Spray must not pass between a drone's electronics housing and the flat deck that closes it, 2 mm above the housing's rim. From the centre, the housing's outer face runs straight at y = ±139.7 mm out to x = ±97.2, cuts across to (±139.7, ±97.2), and bows out to x = ±166 at the sides, with 12 mm corner radii; its rim extends from 1.2 mm inside that face to 4 mm outside it. The deck comes down from above with many screws but none through the rim, and both surfaces have some waviness. Thirty a year are wanted.

With no screws through the rim, the seal must close under little pressure and follow a wavy thin deck. Soft closed-cell EPDM foam does that and takes up no water. A rubber ring would push the deck up between its screws.

I use 3 mm sheet in the 2 mm gap, so it is squeezed by a third. That leaves some squeeze where the gap runs wide.

The gasket is one closed ring, laser-cut with no joint to leak, and 5.2 mm wide to cover the whole rim. Its self-adhesive face sticks to the rim, so it stays in place while the deck is lowered. Cutting from sheet needs no die.

The part in CadQuery (millimetres):

```python
"""Bay gasket."""

import math
import cadquery as cq

SKIN = 1.2
BAY_CORNER, BAY_FLAT, BAY_BULGE, BAY_BLEND = 167.5, 30, 166, 12     # the housing's outer face: from the centre to the cut across each corner, half that cut's length, from the centre to the bowed sides, corner radius
BAY_FLANGE = 4
BAY_GASKET = 3


def polar(r, angle):
    return r * math.cos(math.radians(angle)), r * math.sin(math.radians(angle))


def turned_by(x, y, angle):
    c, s = polar(1, angle)
    return x * c - y * s, x * s + y * c


def bay_outline(grow):
    x, y = turned_by(BAY_CORNER, -BAY_FLAT, 45)
    plan = (
        cq.Workplane("XY")
        .moveTo(x, -y)
        .threePointArc((BAY_BULGE, 0), (x, y))
        .lineTo(y, x)
        .lineTo(-y, x)
        .lineTo(-x, y)
        .threePointArc((-BAY_BULGE, 0), (-x, -y))
        .lineTo(-y, -x)
        .lineTo(y, -x)
        .close()
        .extrude(-BAY_GASKET)
        .edges("|Z")
        .fillet(BAY_BLEND)
    )
    return plan.faces(">Z").wires().toPending().offset2D(grow)


gasket = (
    bay_outline(BAY_FLANGE)
    .extrude(BAY_GASKET, combine=False)
    .cut(bay_outline(-SKIN).extrude(BAY_GASKET, combine=False))
)

result = gasket
```
